The first gear of a small wheel drive sits on the motor's shaft. Distances are from the motor's front face.

- Shaft: 2 mm, ending at 6.5 ±0.3 mm. Eight knurled ridges, 2.15 mm across, run from 4.2 to 6.2 mm.
- It drives a crown gear of 32 teeth, module 0.5, whose axis crosses the shaft's at a right angle, 14.8 mm out. The crown's teeth lie between 6.1 and 7.1 mm, with tips 1.85 mm and roots 3.05 mm from the shaft's axis.
- Reduction: about 3.6.
- Another gear's teeth pass at 7.3 mm.
- Torque: 9 N mm with the motor stalled at 9 V. Speed: 9100 rpm at 6 V.
- Fitted with an arbor press; no glue.
- 40,000 a year.

Nine teeth against 32 give 3.56:1. The tips are 5.8 mm across, which leaves 0.15 mm to the crown's roots.

The pinion is 3 mm long. Pressed on until its end is 7 mm from the motor with the rotor pushed forward, or 6.9 mm in mid-play, it covers the whole knurl, meets 0.8 mm of the crown's teeth and stays 0.4 mm clear of the next gear, or 0.3 mm with the rotor forward. The shaft, 6.8 mm at its longest, always ends inside it, so the shaft's tolerance doesn't touch that gap.

The bore is 1.99 mm, hardly tight on the plain shaft. The knurl carries the torque by biting into the plastic, and this avoids a heavy press fit that could split the 0.73 mm wall under the tooth roots. A 0.3 mm lead-in at the motor's end starts it straight.

Greased, acetal runs quietly against a plastic crown and wears little. At this size and number it is injection moulded, with rounded tooth roots.

The part in CadQuery (millimetres):

```python
"""Motor pinion. z = 0 is its end toward the motor, 3.9 mm from the motor's front face in mid-play; z points away from the motor."""

import math
import cadquery as cq

LEAD_IN = 0.3
PINION_PRESS = 0.01
MOTOR_MODULE, PRESSURE_ANGLE = 0.5, 20
TOOTH_THINNING, ROOT_RADIUS = 0.04, 0.3  # mm, and modules
MOTOR_TEETH = 9
MOTOR_SHIFT = 0.2
MOTOR_PINION_L = 3
MOTOR_PINION_D = 5.8
MOTOR_SHAFT_D = 2


def polar(radius, angle):
    return radius * math.cos(angle), radius * math.sin(angle)


def bore(diameter, depth):
    """A hole from z = 0 upward, with its lead-in."""
    r = diameter / 2
    return (
        cq.Workplane("XZ")
        .polyline([(0, 0), (r + LEAD_IN, 0), (r, LEAD_IN), (r, depth), (0, depth)])
        .close()
        .revolve(360, (0, 0), (0, 1))
    )


def spur(teeth, shift, module, tip_d, length):
    """Involute teeth with rounded roots, the first one on +X."""
    alpha, pitch = math.radians(PRESSURE_ANGLE), module * teeth / 2
    base, root = pitch * math.cos(alpha), pitch - module * (1.25 - shift)
    tip = tip_d / 2
    thickness = module * (math.pi / 2 + 2 * shift * math.tan(alpha)) - TOOTH_THINNING

    def half(r):
        roll = math.acos(min(1, base / r))
        return thickness / 2 / pitch + math.tan(alpha) - alpha - math.tan(roll) + roll

    flank = (root, base, (base + tip) / 2, tip)
    step = 2 * math.pi / teeth
    outline = cq.Workplane("XY").moveTo(*polar(root, -half(root)))
    for k in range(teeth):
        rising = [polar(r, k * step - half(r)) for r in flank]
        falling = [polar(r, k * step + half(r)) for r in reversed(flank)]
        outline = (
            outline.lineTo(*rising[1])
            .threePointArc(rising[2], rising[3])
            .lineTo(*falling[0])
            .threePointArc(falling[1], falling[2])
            .lineTo(*falling[3])
        )
        if k < teeth - 1:
            outline = outline.lineTo(*polar(root, (k + 1) * step - half(root)))

    return (
        outline.close()
        .extrude(length)
        .edges("|Z")
        .filter(lambda e: math.hypot(e.Center().x, e.Center().y) < root + 0.01)
        .fillet(ROOT_RADIUS * module)
    )


pinion = spur(MOTOR_TEETH, MOTOR_SHIFT, MOTOR_MODULE, MOTOR_PINION_D, MOTOR_PINION_L)
pinion = pinion.cut(bore(MOTOR_SHAFT_D - PINION_PRESS, MOTOR_PINION_L))

result = pinion
```
